A robot's arm begins with a joint drive, and this part holds that drive on the chest frame. Along the drive's axis, counted from the front seam, a housing of 110 mm diameter comes in as far as 46 mm, with four radial M4 threads at 60, 150, 210 and 300 degrees and two 6 mm radial dowels at 90 and 270, all at 40 mm, where 0 degrees lies parallel to the frame plates; behind it motor and electronics, 64 mm across, reach to 102 mm, and their leads leave to the rear. At 120 mm stand the ends of two parallel frame plates, 12 mm thick and centred 30 mm to each side of the axis, each with a notch 40 mm wide and 11 deep, and with M6 threads 30 mm to each side. The arm brings up to 200 N m about the axis. Its next drive, of the same size, turns crosswise 0.27 m in front of the frame plates; when it pushes with its own 200 N m and the hand is held fast 0.87 m further out, the plates bear 200 x 1.14 / 0.87, about 260 N m of bending; a shell with a 130 mm hole surrounds the part, and ten are needed a year.

It is a round cup, so I turn it from 6061 bar and mill only its foot. The front is 118 mm across, inside the shell's hole, and leaves a 4 mm wall round the housing, which stops on a ledge at 46 mm. The dowel holes are reamed together with that housing. At 200 N m each dowel carries 200 / 0.11 = 1.8 kN, which presses on the wall with about 87 MPa.

Behind the seat the cup narrows to 102 mm outside and 97 inside. The 2.5 mm wall sees only about 5 MPa in torsion, and the bore still takes the heads of four M6 screws in the 8 mm floor.

Under the floor stands a tenon, 5 mm high and 0.16 mm narrower than the notches. It takes the torque, 3.3 kN at each plate, so the screws have only to clamp and to hold the bending. That pulls on one screw with at most 260 / 0.085 = 3.1 kN, about a third of the 9 kN or so to which an M6 of class 8.8 is tightened. A 66 mm hole through the floor lets the leads out.

The model, in build123d:

```python
"""Shoulder socket."""

import math
from collections import namedtuple
from functools import cache
from build123d import *

SOCKET_D = 118
SOCKET_L = 120
SOCKET_FLOOR = 8
SOCKET_BORE = 66
SOCKET_SCREWS = 30
SOCKET_STEM = (102, 97)  # diameter and bore behind the seat
SOCKET_TENON, TENON_PLAY = (40, 5), 0.16  # under the socket's floor; it carries the arm's torque into a notch in each yoke plate
Kit = namedtuple("Kit", "name motor gap rotor_bore winding barrel circle brake brake_nm board")
SMALL = Kit("Small", 50, 35, 26, 4, 64, 56, 42, 0.6, 64)
Joint = namedtuple("Joint", "name core form size ratio seat width ring ring_circle spline spline_circle teeth m ring_screws spline_screws ring_screw kit stack motor_nm rated peak speed grams")
SHOULDER_JOINT = Joint("Shoulder", "Shoulder", "high-torque hat", 25, 160, 110, 34, 28, 102, 86, 77, 64, 4, 12, 16, 35, SMALL, 25, 0.75, 80, 200, 90, (600, 500, 170, 175, 80))
HOUSING_RIM = 12
SEAT_SCREWS = (60, 150, 210, 300)
SEAT_DOWEL = (6, 12)
SEAT_DOWELS = (90, 270)
LINK_GAP = 0.5
PITCH = {2: 0.4, 3: 0.5, 4: 0.7, 5: 0.8, 6: 1, 8: 1.25, 12: 1.75}
CLEARANCE = {2: 2.4, 3: 3.4, 4: 4.5, 5: 5.5, 6: 6.6, 8: 9}
SUNK_HEAD = 8.96
SUNK_BELOW = 0.5
DOWN = (0, 0, -1)
BOTH = (1, -1)
Bore = namedtuple("Bore", "at along d depth tap blind ream sink head seat", defaults=(False, False, False, 0, 0, 0))


def sin(degrees):
    return math.sin(math.radians(degrees))


def cos(degrees):
    return math.cos(math.radians(degrees))


def polar(r, angle, z=0):
    return (r * cos(angle), r * sin(angle), z)


def clear(points, along, m, depth, head=0, seat=0):
    """Clearance holes; head and seat give a counterbore."""
    return [Bore(Vector(p), Vector(along), CLEARANCE[m], depth, head=head, seat=seat) for p in points]


def radial(d, z, angles, frame=Location()):
    """Points on a cylinder, each with the way toward its axis."""
    return [((frame * Pos(polar(d / 2, a, z))).position, way(frame, polar(-1, a))) for a in angles]


def sunk(places, depth):
    """Countersunk holes for M4, with the head just under the surface."""
    return [Bore(p, n, CLEARANCE[4], depth, sink=SUNK_HEAD + 2 * SUNK_BELOW, seat=SUNK_BELOW) for p, n in places]


def reamed(places, d, depth):
    return [Bore(p, n, d, depth, ream=True) for p, n in places]


def way(frame, direction):
    return (frame * Pos(direction)).position - frame.position


def drill(**groups):
    """Cuts the named groups of holes into the piece in hand. A blind thread ends in its core hole."""
    tools = []
    for h in (h for group in groups.values() for h in group):
        r, above = h.d / 2, 1
        side = [(r, -above)]
        if h.sink:
            side = [(h.sink / 2 + above, -above), (r, h.sink / 2 - r)]
        if h.head:
            side = [(h.head / 2, -above), (h.head / 2, h.seat), (r, h.seat)]
        if h.blind:
            core, deep = (h.d - PITCH[h.d]) / 2, h.depth + 2 * PITCH[h.d]
            side += [(r, h.depth), (core, h.depth), (core, deep), (0, deep + 0.36 * core)]
        else:
            side += [(r, h.depth + 0.6), (0, h.depth + 0.6)]
        half = Face(Wire.make_polygon([(x, 0, z) for x, z in [(0, -above), *side]]))
        tools.append(Plane(h.at, z_dir=h.along).location * Solid.revolve(half, 360, Axis.Z))
    add(tools, mode=Mode.SUBTRACT)
    return groups


def broken(profile, edge=0.4):
    """A half section (r, z) with every square outside corner chamfered."""
    corners = [Vector(*p) for p in profile]
    turn = sum(a.cross(b).Z for a, b in zip(corners, corners[1:] + corners[:1]))
    points = []
    for before, p, after in zip(corners[-1:] + corners[:-1], corners, corners[1:] + corners[:1]):
        a, b = before - p, after - p
        size = min(edge, 0.4 * a.length, 0.4 * b.length)
        if p.X > 0 and b.cross(a).Z * turn > 0 and abs(a.dot(b)) < 1e-6 and size > 0.15:
            points += [p + a.normalized() * size, p + b.normalized() * size]
        else:
            points.append(p)
    return [(round(p.X, 3), round(p.Y, 3)) for p in points]


def turn(profile, edge=0.4, mode=Mode.ADD):
    """Revolves a half section (r, z) about z into the piece in hand."""
    points = broken(profile, edge)
    revolve(Face(Wire.make_polygon([(r, 0, z) for r, z in points])), Axis.Z, mode=mode)
    return points


def finished(builder, holes=None, profile=None):
    """The piece, with its table of holes and its turned profile."""
    piece = builder.part
    piece.holes, piece.profile = holes or {}, profile
    return piece


def socket_tenon():
    with BuildSketch() as tenon:
        Rectangle(SOCKET_TENON[0] - TENON_PLAY, SOCKET_D + 2)
    return tenon.sketch


@cache
def make_shoulder_socket():
    j, floor, (stem, bore) = SHOULDER_JOINT, SOCKET_FLOOR - SOCKET_L, SOCKET_STEM
    stop, foot = -j.width - HOUSING_RIM, -SOCKET_L - SOCKET_TENON[1]
    with BuildPart() as socket:
        profile = turn([(j.seat / 2, -LINK_GAP), (SOCKET_D / 2, -LINK_GAP), (SOCKET_D / 2, stop - 3), (stem / 2, stop - 9), (stem / 2, foot), (SOCKET_BORE / 2, foot), (SOCKET_BORE / 2, floor),
                        (bore / 2, floor), (bore / 2, stop - 4), (j.seat / 2 - 3, stop), (j.seat / 2, stop)], 0.5)
        with BuildSketch(Plane.XY.offset(foot)):
            Circle(SOCKET_D / 2)
            add(socket_tenon(), mode=Mode.SUBTRACT)
        extrude(amount=SOCKET_TENON[1], mode=Mode.SUBTRACT)
        holes = drill(yoke=clear([(a * SOCKET_SCREWS, b * SOCKET_SCREWS, floor) for a in BOTH for b in BOTH], DOWN, 6, SOCKET_FLOOR),
                      housing=sunk(radial(SOCKET_D, -j.width - HOUSING_RIM / 2, SEAT_SCREWS), (SOCKET_D - j.seat) / 2),
                      housing_dowel=reamed(radial(SOCKET_D, -j.width - HOUSING_RIM / 2, SEAT_DOWELS), SEAT_DOWEL[0], (SOCKET_D - j.seat) / 2))
    return finished(socket, holes, profile)


result = make_shoulder_socket()
```
